A vintage car has a trim line down its radiator, and ours should also be the soft first point of contact when the mower runs into something.

The part sits on a rounded rib, 28 mm wide at its foot, down the middle of the plastic shell's nose. With x forward from the rear axle and z up from the ground, the rib's crest runs through (400, 258), (427, 227), (438, 185), (434, 141) and (424, 100) mm. The shell has three 5 mm holes on that crest, at z 230, 163 and 104, all pointing forward and 15° down. Near its top the rib runs into the badge's plinth, whose front rises from (393, 262) to (395, 272) mm. The bumper's front is at x 435, so the part must stand ahead of that. It gets sun, rain and knocks of up to 200 N, and must not peel off.

EPDM withstands sun and rain and gives under a knock. The strip is compression-moulded in one piece, black against the shell.

It runs from z 91 to 267 and stands about 9 mm proud of the rib at the foremost point. This brings its front to x 447, 12 mm ahead of the bumper, so rubber touches first. It is up to about 16 mm wide and tapers to about 5 mm at both ends. The lower end is a step of only 2 mm, and the upper one, 5 mm high, faces the taller plinth, so twigs find little to catch on.

Carried on to z 268, the upper end would run 1 to 2.5 mm into the plinth. The strip therefore ends 3 mm sooner there, which leaves a gap of 0.5 mm at the rib and 2 mm at the top.

The back is hollowed to the rib's own shape with 0.1 mm left for glue. EPDM is hard to glue, so three 5 mm pegs also enter the shell's holes; they place the strip and resist sliding. Being plain, they pull straight out, so only the glue keeps the strip from peeling: its back is wiped with polyolefin primer and stuck with rubber-toughened cyanoacrylate, which stands knocks and damp better than the plain kind. The pegs are parallel, like the holes, so the strip pushes on in one movement and leaves its mould the same way.

CAD program (FreeCAD, mm):

```python
"""Nose strip."""

import math
import FreeCAD as App
import Part
from FreeCAD import Vector

NOSE_RIB = [(365, 274, 355, 250, -14, 14, 3), (402, 261, 383, 238, -14, 14, 3), (430, 229, 404, 214, -14, 14, 3), (441, 185, 412, 182, -14, 14, 3),
            (434, 140, 408, 145, -14, 14, 3), (424, 100, 398, 106, -14, 14, 3), (414, 60, 388, 66, -14, 14, 3)]
SKIN_LEAN = 0.07  # the arches lean in from their feet
SHELL_TILT = 15  # the shell leaves its core up and forward, over the bulge of the nose
STRIP_PEGS = [230, 163, 104]
STRIP = [(393, 268, 386, 252, -4, 4, 2.2), (419, 256, 400, 238, -8, 8, 2.2), (442, 226, 417, 214, -10, 10, 2.2), (450, 185, 424, 183, -10, 10, 2.2),
         (440, 140, 420, 145, -9, 9, 2.2), (431, 110, 416, 114, -7, 7, 2.2), (424, 91, 414, 94, -4, 4, 2.2)]


def blend(rows, t):
    """The row at t (0 to 1) on the smooth curve that the rows steer."""
    beyond = lambda end, next_one: [2 * a - b for a, b in zip(end, next_one)]
    rows = [beyond(rows[0], rows[1]), *rows, beyond(rows[-1], rows[-2])]
    k = max(0, min(int(t * (len(rows) - 3)), len(rows) - 4))
    s = t * (len(rows) - 3) - k
    weights = ((1 - s) ** 3, 3 * s**3 - 6 * s**2 + 4, -3 * s**3 + 3 * s**2 + 3 * s + 1, s**3)
    return [sum(w * v for w, v in zip(weights, column)) / 6 for column in zip(*rows[k:k + 4])]


def arch_point(row, angle):
    crown_x, crown_z, foot_x, foot_z, y0, y1, full = row
    c, s = math.cos(angle), math.sin(angle)
    size = (abs(c) ** full + abs(s) ** full) ** (-1 / full)
    half = (y1 - y0) / 2 - SKIN_LEAN * math.hypot(crown_x - foot_x, crown_z - foot_z) * s * size
    return foot_x + (crown_x - foot_x) * s * size, (y0 + y1) / 2 + half * c * size, foot_z + (crown_z - foot_z) * s * size


def arch(rows, t, depth, spans):
    """The closed section at t, lying depth under the skin."""
    row, ahead = blend(rows, t), blend(rows, t + 0.001)
    fine = [arch_point(row, k * math.pi / 240) for k in range(241)]
    run = [0.0]
    for a, b in zip(fine, fine[1:]):
        run.append(run[-1] + math.dist(a, b))
    flat = Vector(row[1] - row[3], 0, row[2] - row[0])
    flat.normalize()
    points = []
    for k in range(spans + 1):
        length = run[-1] * k / spans
        i = min(sum(r <= length for r in run) - 1, 239)
        angle = (i + (length - run[i]) / (run[i + 1] - run[i])) * math.pi / 240
        here = Vector(*arch_point(row, angle))
        along = Vector(*arch_point(row, angle + 0.001)) - Vector(*arch_point(row, angle - 0.001))
        normal = along.cross(Vector(*arch_point(ahead, angle)) - here)
        normal.normalize()
        within = normal - flat * normal.dot(flat)
        points.append(here - within * (depth / within.Length**2))
    curve = Part.BSplineCurve()
    curve.interpolate(Points=points, Parameters=[float(k) for k in range(spans + 1)])
    return Part.Wire([curve.toShape(), Part.makeLine(points[-1], points[0])])


def body(rows, depth=0, spans=16, start=0, end=1):
    """A smooth solid through the rows' arches; with depth, the room inside a wall of that thickness."""
    count = round(3 * (len(rows) - 1) * (end - start))
    sections = [arch(rows, start + (end - start) * k / count, depth, spans) for k in range(count + 1)]
    return Part.makeLoft(sections, True, False, False, 8)


def strip_pegs(start, end):
    """Three pegs, or their holes, from so far behind the nose rib's crest to so far before it."""
    crest = [Vector(*arch_point(blend(NOSE_RIB, k / 200), math.pi / 2)) for k in range(201)]
    roots = [min(crest, key=lambda p: abs(p.z - z)) for z in STRIP_PEGS]
    tilt = math.radians(SHELL_TILT)
    way = Vector(math.cos(tilt), 0, -math.sin(tilt))  # the way of the nose's slide, square to the shell's own way out of its mould
    return [Part.makeCylinder(5 / 2, start + end, Vector(root.x, 0, root.z) - way * start, way) for root in roots]


strip = body(STRIP, 0, 8, 0.02)  # begins 3 mm along its curve, clear of the badge's plinth
strip = strip.cut(body(NOSE_RIB, -0.1, 10))  # leaves 0.1 for the glue, on a primed back
strip = strip.multiFuse(strip_pegs(8, 2)).removeSplitter()

result = strip
Part.show(result)
```
